A servo motor at a robot's elbow turns the wrist's bend axis through a pair of spur gears. The smaller gear sits on the motor and is to be designed.

- Wheel: 61 teeth, module 2, 20° pressure angle, 84 mm from the motor's axis, with its teeth between 52 and 70 mm from the motor's face.
- Motor shaft: 24 mm diameter, ending 40 mm from that face, with a collar up to 6 mm, an 8 mm key standing 3 mm proud and an M8 thread in the end.
- The gear is fitted to the motor first, then enters the gearbox through an 82 mm hole.
- Torque up to 25 N m both ways, at about 3,550 rpm, in grease.
- Tooth flanks cannot be ground after hardening.
- One per robot, 1,200 a year.

The wheel's teeth start 12 mm beyond the end of the motor shaft, so the gear has to reach out to them. It is a sleeve 64 mm long: a plain 39 mm hub from the shaft's collar at 6 mm up to 52, then 23 teeth, 18 mm wide, out to 70.

The tooth force at 25 N m is 25 / 0.023 = 1,087 N. With the push that spreads the gears it becomes 1,157 N, at 61 mm from the motor's face, and bends the 24 mm shaft there with about 52 MPa. No outer bearing is needed.

The bore is 24 mm right through, so it can be ground in one pass, and an M8 screw with a washer draws the gear against the collar. The keyway leaves 4.7 mm under the tooth roots at its corners.

16MnCr5 is hobbed soft and case-hardened. That gives hard flanks without grinding them.

CAD program (FreeCAD, mm):

```python
"""J5 pinion."""

import math
import FreeCAD as App
import Part
from FreeCAD import Vector

EDGE = 0.5  # chamfer of turned edges
BACKLASH = 0.025  # of the module, off each tooth; the teeth are superfinished after hardening instead of ground
GEARBOX_REAR = 135
MODULE = 2
STAGES = {"J4": (24, 68), "J5": (23, 61), "J6": (30, 54)}  # pinion and wheel
WRIST_TEETH = {"J4": (211, 235), "J5": (187, 205), "J6": (163, 183)}  # along the forearm
MOTOR_SHAFT = 24
MOTOR_KEY = 8
SHAFT_COLLAR = 6
KEY_RISE = 3


def polar(radius, angle):
    return radius * math.cos(math.radians(angle)), radius * math.sin(math.radians(angle))


def revolved(profile):
    """A profile of (radius, z) corners revolved about z."""
    points = [Vector(r, 0, z) for r, z in profile]
    face = Part.Face(Part.makePolygon(points + points[:1]))
    return face.revolve(Vector(0, 0, 0), Vector(0, 0, 1), 360)


def steps(z, *lands, inside=False):
    """A profile from z on through lands (diameter, z of its end), with a chamfer on each edge that stands out."""
    way, points = (1 if inside else -1), []
    for k, (d, end) in enumerate(lands):
        free = [not 0 <= n < len(lands) or way * (lands[n][0] - d) > 3.8 * EDGE for n in (k - 1, k + 1)]
        points += [(d / 2 + way * EDGE, z), (d / 2, z + EDGE)] if free[0] else [(d / 2, z)]
        points += [(d / 2, end - EDGE), (d / 2 + way * EDGE, end)] if free[1] else [(d / 2, end)]
        z = end
    return points


def bores(z, *lands):
    return steps(z, *lands, inside=True)


def turned(outside, inside):
    """A turned piece about z: its outside and inside as (radius, z) from the lower end up."""
    ends = [(0, outside[-1][1]), (0, outside[0][1])]
    # half a turn puts the seam of the outside in a gap between teeth
    body = revolved(outside + ends).rotated(Vector(0, 0, 0), Vector(0, 0, 1), 180)
    return body.cut(revolved(inside + ends))


def keyway(width, roof, z0, z1):
    return Part.makeBox(roof, width, z1 - z0, Vector(0, -width / 2, z0))


def half_tooth(module, teeth, radius, angle=20):
    """Half the angle that a tooth fills at a radius, in degrees."""
    involute = lambda roll: math.tan(roll) - roll
    pressure, pitch = math.radians(angle), module * teeth / 2
    base = pitch * math.cos(pressure)
    return math.degrees((math.pi / 2 - BACKLASH) / teeth + involute(pressure) - involute(math.acos(min(base / radius, 1))))


def flank_radii(module, teeth, addendum=1.0, angle=20):
    """Root, start of the involute, its middle, and tip."""
    pitch = module * teeth / 2
    root, tip = pitch - 1.25 * module, pitch + addendum * module
    base = pitch * math.cos(math.radians(angle))
    start = base if base > root + 0.1 * module else root
    return root, start, (start + tip) / 2, tip


def gear_outline(module, teeth, z, addendum=1.0, angle=20):
    """A spur gear with a tooth on +x."""
    root, start, middle, tip = flank_radii(module, teeth, addendum, angle)

    def at(radius, side, n):
        x, y = polar(radius, 360 * n / teeth + side * half_tooth(module, teeth, radius, angle))
        return Vector(x, y, z)

    edges = []
    for k in range(teeth):
        if start > root:
            edges.append(Part.makeLine(at(root, -1, k), at(start, -1, k)))
        edges.append(Part.Arc(at(start, -1, k), at(middle, -1, k), at(tip, -1, k)).toShape())
        edges.append(Part.Arc(at(tip, -1, k), at(tip, 0, k), at(tip, 1, k)).toShape())
        edges.append(Part.Arc(at(tip, 1, k), at(middle, 1, k), at(start, 1, k)).toShape())
        if start > root:
            edges.append(Part.makeLine(at(start, 1, k), at(root, 1, k)))
        edges.append(Part.makeLine(at(root, 1, k), at(root, -1, k + 1)))
    return Part.Face(Part.Wire(edges))


def hobbed(blank, module, teeth, z0, z1, angle=20):
    """Cuts the gaps between the teeth from the blank."""
    gear = gear_outline(module, teeth, z0, 1.1, angle).extrude(Vector(0, 0, z1 - z0))
    gaps = Part.makeCylinder(module * (teeth / 2 + 2), z1 - z0, Vector(0, 0, z0)).cut(gear)
    return blank.cut(gaps)


axis = "J5"

teeth = STAGES[axis][0]
z0, z1 = (z - GEARBOX_REAR for z in WRIST_TEETH[axis])

pinion = turned(steps(SHAFT_COLLAR, (MOTOR_SHAFT + 15, z0), (MODULE * (teeth + 2), z1)),
                bores(SHAFT_COLLAR, (MOTOR_SHAFT, z1)))
pinion = pinion.cut(keyway(MOTOR_KEY, MOTOR_SHAFT / 2 + KEY_RISE + 0.3, SHAFT_COLLAR, z1))
pinion = hobbed(pinion, MODULE, teeth, z0, z1)

result = pinion
Part.show(result)
```
